Closes the rear of a stepper motor, centres the rear bearing on the stator and carries the encoder. Datum: stator end face and axis, x and y as seen from the front, z rearward, cables toward −x.

- Stator: bore 50.2 H6; outline 85.5 mm square, corners recessed to leave 59 mm flats.
- Bearing 40 × 12, ending at z = 11; spring and shim need 2 mm behind it.
- Rotor: ends at z = −4.7; its shaft, 10 mm thick from z = 11.5, runs out rearward to the encoder.
- Coil ends, live at 100 V: outside radius 26.8, 76 across eight flats, up to z = 12.6. Four insulated 1.7 mm cores leave them, lying as far back as z = 13.7.
- M4 screws at (24.5, 38) and its quarter turns, reaching z = 8.5 from the front and z = 10 from the rear.
- Cover: joint at z = 16, bored 77.65.
- Encoder carrier: seat at z = 17, pilot 17.84, M3 screws at y = ±23.
- Cable box: flat at x = −42.75, 40 wide, M3 at y = ±17, z = 3.
- Bearing load 700 N across, 120 N along.
- 20,000 a year.

The bearing must run true to the stator bore, so I put a 50.21 mm spigot, the joint face and the 40.01 mm bearing seat on one piece and turn them in one chucking. The shape round them is intricate but needs no accuracy, and 20,000 a year pays for a die: cast A380, with 0.6 mm left on the joint faces.

The seat ends at z = 13, which leaves 2 mm for spring and shim and a 4 mm floor behind them. Round the bearing hub a cored room 14 mm deep takes the coil ends, 1.4 mm clear of the highest live point. A 21 mm wide notch lets the cores out toward −x.

The four M4 holes are tapped right through, so screws from both ends share them and their tips stay 1.5 mm apart. The 18 mm shaft hole also centres the encoder carrier. Its M3 holes are blind, with 9 mm of thread. The cable side has a cast pad, milled flat. Inside walls have 2.3° of draft, outside walls 1.2°.

The model, in CadQuery:

```python
"""Rear bell. Origin on the stator face, z forward: the brief's depths are negative here."""

from math import cos, radians, sin, tan
import cadquery as cq

FRAME = 86
BODY, FLAT, LOBE_R, RECESS_R = 85.5, 59, 3, 5  # the stator's outline, with recessed corners
COVER_L = 20
REAR_L = 16
TIE_X = 24.5
TIE_Y = 38
REAR_EDGE_R = 1.5  # the rear bell's cast edge, which marks the seam to the cover
Z_REAR = COVER_L
Z_STACK = Z_REAR + REAR_L
POLES = 8
HALF_POLE = 180 / POLES
ROTOR_D, AIR_GAP = 50, 0.1  # the rotor is ground between the shaft's centres, and the welded stator is honed
BORE_D = ROTOR_D + 2 * AIR_GAP
SPIGOT_L = 2.5
BEARING_D = 40
Z_REAR_BEARING = 25
WAVE_ROOM = 1
SHIM_T = 1
STOCK, DRAFT_OUT, DRAFT_IN, DRAFT_SHUT, CAST_R = 0.6, 1.2, 2.3, 3, 1.5
ROOM, ROOM_R = 38.8, 8  # the eight-sided room for the coil ends
REAR_ROOM_L = 14
POCKET_X, POCKET_Y, POCKET_D, POCKET_L = 24.5, 37.5, 5, 13
SPIGOT_D, LEAD_IN = BORE_D + 0.01, 0.4
SEAT_D = BEARING_D + 0.01
SHAFT_HOLE = 18
REAR_SEAT_L = Z_STACK - Z_REAR_BEARING + WAVE_ROOM + SHIM_T
REGISTER_D = 77.5
REGISTER_H = 1
REAR_INSET, PAD_STOCK = 0.1, 1.3
LEAD_NOTCH_W = 21
SIDE_BOSS_IN = 36.5
M3 = 3
M4 = 4
M3_DRILL = 2.5
BRACKET_SCREW_Y, BRACKET_THREAD_L, BRACKET_DRILL_L = 23, 9, 11
BOX_W = 40
BOX_SCREW_Y = 17
BOX_SCREW_Z = (33, 16)


def turned(point, angle):
    """A point of the plane, turned about the axis."""
    c, s = cos(radians(angle)), sin(radians(angle))
    return (point[0] * c - point[1] * s, point[0] * s + point[1] * c)


TIES = [turned((TIE_X, TIE_Y), 90 * k) for k in range(4)]
POCKETS = [turned((-POCKET_X, POCKET_Y), 90 * k) for k in range(4)]


def body_outline(inset):
    """The body's outline: four flats with a round recess at each corner."""
    far, near = BODY / 2 - inset, FLAT / 2 - inset
    corners = [turned(c, 90 * k) for k in range(4) for c in ((far, near), (near, near), (near, far))]
    recesses = cq.selectors.BoxSelector((-FLAT / 2, -FLAT / 2, -1), (FLAT / 2, FLAT / 2, 1))
    return (
        cq.Sketch()
        .polygon(corners + corners[:1])
        .vertices(recesses)
        .fillet(RECESS_R + inset)
        .reset()
        .vertices(">X or <X or >Y or <Y")
        .fillet(LOBE_R - inset)
        .reset()
    )


def rectangle(x0, x1, width):
    return cq.Sketch().push([((x0 + x1) / 2, 0)]).rect(x1 - x0, width).reset()


def tapered(sketch, z0, z1, angle):
    """The sketch at z0, drawn along z to z1 and narrowing by the draft angle."""
    return cq.Workplane("XY", origin=(0, 0, z0)).placeSketch(sketch).extrude(z1 - z0, taper=angle)


def revolved(profile):
    """A solid of revolution about z through points (r, z)."""
    return cq.Workplane("XZ").polyline(profile).close().revolve(360, (0, 0, 0), (0, 1, 0))


def slope(length, angle):
    return length * tan(radians(angle))


# The cast envelope: body, pad for the cable box, spigot and register
cast_back = -REAR_L - STOCK
tip = SPIGOT_D / 2 + STOCK
hub = tip + slope(SPIGOT_L, DRAFT_IN)
r = REGISTER_D / 2 + STOCK
envelope = (
    tapered(body_outline(REAR_INSET), STOCK, cast_back, DRAFT_OUT)
    .faces("<Z")
    .edges()
    .fillet(REAR_EDGE_R)
    .union(tapered(rectangle(-BODY / 2 - PAD_STOCK, 2 - BODY / 2, BOX_W), STOCK, cast_back, DRAFT_SHUT))
    .union(revolved([(0, SPIGOT_L + STOCK), (tip, SPIGOT_L + STOCK), (hub, STOCK), (0, STOCK)]))
    .union(revolved([(0, cast_back), (r + 0.15, cast_back), (r, cast_back - REGISTER_H), (0, cast_back - REGISTER_H)]))
)

# The cored room round the bearing hub, from the stator face at z = 0
octagon = cq.Sketch().regularPolygon(ROOM / cos(radians(HALF_POLE)), POLES, HALF_POLE).vertices().fillet(ROOM_R).reset()
coil_room = (
    tapered(octagon, STOCK, -REAR_ROOM_L, DRAFT_IN)
    .cut(revolved([(0, STOCK), (hub, STOCK), (hub + slope(REAR_ROOM_L + STOCK, DRAFT_IN), -REAR_ROOM_L), (0, -REAR_ROOM_L)]))
    .faces("<Z")
    .edges()
    .fillet(CAST_R)
)
wall_notch = tapered(rectangle(-BODY / 2 - 4, 2 - SIDE_BOSS_IN, LEAD_NOTCH_W), STOCK, -REAR_ROOM_L, DRAFT_SHUT)

# A cored pocket in each of the lobes without a tie screw
pocket = revolved([(0, STOCK), (POCKET_D / 2, STOCK), (POCKET_D / 2 - slope(POCKET_L, DRAFT_IN), -POCKET_L), (0, -POCKET_L)])

casting = envelope.cut(coil_room).cut(wall_notch)
for x, y in POCKETS:
    casting = casting.cut(pocket.translate((x, y, 0)))

# What the lathe takes off in one chucking: stator face, spigot and bearing seat
r, s, c = SPIGOT_D / 2, SEAT_D / 2, LEAD_IN
stator_side_cut = revolved([
    (0, 5), (FRAME, 5), (FRAME, 0), (r, 0), (r, SPIGOT_L - c), (r - c, SPIGOT_L),
    (s + c, SPIGOT_L), (s, SPIGOT_L - c), (s, -REAR_SEAT_L), (SHAFT_HOLE / 2, -REAR_SEAT_L),
    (SHAFT_HOLE / 2, -25), (0, -25),
])

back, r = -REAR_L - REGISTER_H, REGISTER_D / 2
rear_cut = revolved([(0, back), (r - LEAD_IN, back), (r, back + LEAD_IN), (r, -REAR_L), (FRAME, -REAR_L), (FRAME, back - 2), (0, back - 2)])

# The milled face and the two tapped holes for the cable box
box_face = cq.Workplane("XY").box(2, BODY, BODY).translate((-BODY / 2 - 1, 0, 0))
box_screw_z = BOX_SCREW_Z[0] - Z_STACK
box_screws = (
    cq.Workplane("YZ", origin=(-BODY / 2, 0, 0))
    .pushPoints([(BOX_SCREW_Y, box_screw_z), (-BOX_SCREW_Y, box_screw_z)])
    .circle(M3 / 2)
    .extrude(BODY / 2 - SIDE_BOSS_IN + 2)
)

# M4, for the tie screws from the front and the cover screws from the rear
tie_holes = cq.Workplane("XY").pushPoints(TIES).circle(M4 / 2).extrude(-REAR_L)

# The room of a blind tapped hole, from z = 0 up
tapped = revolved([
    (0, 0), (M3 / 2, 0), (M3 / 2, BRACKET_THREAD_L), (M3_DRILL / 2, BRACKET_THREAD_L),
    (M3_DRILL / 2, BRACKET_DRILL_L), (0, BRACKET_DRILL_L + M3_DRILL / 2 / tan(radians(70))),
])

bell = casting.cut(stator_side_cut).cut(rear_cut).cut(box_face).cut(box_screws).cut(tie_holes)
for y in (-BRACKET_SCREW_Y, BRACKET_SCREW_Y):
    bell = bell.cut(tapped.translate((0, y, back)))

result = bell
```
